A palletizing robot keeps its load level through a rod between two parallel pins, 1,220 mm apart. It sees about 7 kN of push or pull, so take 10 kN to cover hard stops. Each pin carries a paired tapered roller bearing of 30 x 55 x 34 mm, lying 29 to 63 mm out from the pin's mounting face. Screw heads there stand up to 16 mm. A 36 x 48 x 7 mm seal goes on the inner side, and a cover on four M4 on a 69 mm circle on the outer. The rod also carries a 56 mm hose along its top and a 21 mm cable harness on its outer side, on M8 clamps, one of them 370 mm from the upper pin. The harness gets a sheet cover on M6. It works in dusty halls. 500 a year.

Two bearing eyes, a bar and many clamp threads in one piece suit a sand casting in ductile iron, parted along the mid-plane with 2° of draft on the bar.

The bar is 46 x 40 mm. As a pinned strut it would buckle above 200 kN, and 10 kN stresses it to about 7 MPa at the clamp holes, so strength doesn't set its size. Clamp threads and stiffness do: over its whole length it gives only about 0.04 mm, and the load stays level.

The eyes are 84 mm across and 52 mm wide, and start 18 mm from the mounting face, 2 mm clear of the screw heads. The bearing is bored from the outer side against an 11 mm lip, which holds the seal from the other side. The 14 mm wall round the bearing has room for the cover's M4 threads.

Three M8 holes on top take hose clamps. Three more go right through the side: they hold the casting during machining, then take the harness clamps.

The part in CadQuery (millimetres):

```python
"""Rear rod, drawn lying down. The lower pin's axis is at x = 0 and the upper one's at x = 1220; y = 0 is the middle of the eyes, 44 mm out from the pins' mounting faces.
+Y is the outer side. +Z is the top, which faces the robot's rear when the rod stands upright."""

import math
import cadquery as cq

LOWER = 1220
PITCH = {4: 0.7, 6: 1, 8: 1.25}
SNUG = 0.012
ROD_BEARING, ROD_SEAL = (30, 55, 34), (36, 48, 7)
EYE_R = 42
EYE_W = 52
EYE_LIP = 11
REAR_BAR = (46, 40)  # depth, width
LOOP_ARM = 370  # the harness is clamped so far to each side of the rear rod's upper pivot, and its loop bends on 4 diameters or more over the rod's whole swing
HARNESS_CLAMPS = (320, LOWER / 2, LOWER - LOOP_ARM)  # tapped holes that hold the rods on the machine; the rear rod's then take cable clamps
ROD_COVER_SPOTS = (400, 770)
REAR_HOSE_SEATS = (180, 490, 800)


def turned(profile, plane="XY"):
    """A profile of (radius, height), revolved about the plane's y axis."""
    return cq.Workplane(plane).polyline(profile).close().revolve(360, (0, 0, 0), (0, 1, 0))


def hole_shape(d, depth):
    """A blind tapped hole, with its mouth at the origin and its drilled end below."""
    r, pilot = d / 2, round(d - PITCH[d], 2) / 2
    deep = depth + 3 * PITCH[d]  # how deep the drill's full diameter goes
    return turned([(0, -deep - 0.6 * pilot), (pilot, -deep), (pilot, -depth), (r, -depth), (r, 1), (0, 1)], "XZ").val()


def tapped(spots, d, depth):
    """Tapped holes at the points of a workplane."""
    shape = hole_shape(d, depth)
    return spots.eachpoint(lambda loc: shape.moved(loc), True)


def rod_casting(length, bar):
    half = bar[0] / 2
    # the bar flares towards its eyes, with tangent arcs of radius 300 at the bends
    slope = math.atan2(12, 150)
    run = 300 * math.tan(slope / 2)
    x0, z0 = 150 - run * math.cos(slope), half + run * math.sin(slope)
    x1 = 150 + run
    # widest at the parting, y = 0, and leaning in to both sides
    part = (
        cq.Workplane("XZ")
        .moveTo(0, -half - 12)
        .lineTo(x0, -z0)
        .tangentArcPoint((x1, -half), relative=False)
        .lineTo(length - x1, -half)
        .tangentArcPoint((length - x0, -z0), relative=False)
        .lineTo(length, -half - 12)
        .lineTo(length, half + 12)
        .lineTo(length - x0, z0)
        .tangentArcPoint((length - x1, half), relative=False)
        .lineTo(x1, half)
        .tangentArcPoint((x0, z0), relative=False)
        .lineTo(0, half + 12)
        .close()
        .extrude(bar[1] / 2, taper=2)
        .faces("<Y")
        .edges()
        .filter(lambda e: 5 < e.Center().x < length - 5)
        .fillet(6)
        .mirror("XZ", union=True)
    )
    # the drafted boss of an eye
    eye = turned([(0, -EYE_W / 2), (EYE_R - 1, -EYE_W / 2), (EYE_R, 0), (EYE_R - 1, EYE_W / 2), (0, EYE_W / 2)])
    return part.union(eye).union(eye.translate((length, 0, 0)))


result = rod_casting(LOWER, REAR_BAR)

# Harness clamps, tapped through
result = result.cut(
    cq.Workplane("XZ").pushPoints([(x, 0) for x in HARNESS_CLAMPS]).circle(4).extrude(REAR_BAR[1] / 2 + 1, both=True)
)

# The eyes: the bearing's bore from the outer face, the seal's from the inner one, each with a lead-in chamfer
face = EYE_W / 2
bearing, seal = (ROD_BEARING[1] - SNUG) / 2, ROD_SEAL[1] / 2
bore = turned([
    (0, -face), (seal + 0.5, -face), (seal, -face + 0.5), (seal, -face + EYE_LIP),
    (bearing, -face + EYE_LIP), (bearing, face - 0.8), (bearing + 0.8, face), (0, face),
])
for x in (0, LOWER):
    result = result.cut(bore.translate((x, 0, 0)))
    eye_spots = cq.Workplane("ZX", origin=(x, face, 0)).polarArray(34.5, 45, 360, 4)
    result = result.cut(tapped(eye_spots, 4, 9))

# Hose seats on the top
hose_spots = cq.Workplane("XY", origin=(0, 0, REAR_BAR[0] / 2)).pushPoints([(x, 0) for x in REAR_HOSE_SEATS])
result = result.cut(tapped(hose_spots, 8, 11))

# Cover seat on the underside
cover_spots = cq.Workplane("YX", origin=(0, 0, -REAR_BAR[0] / 2)).pushPoints([(0, x) for x in ROD_COVER_SPOTS])
result = result.cut(tapped(cover_spots, 6, 11))
```
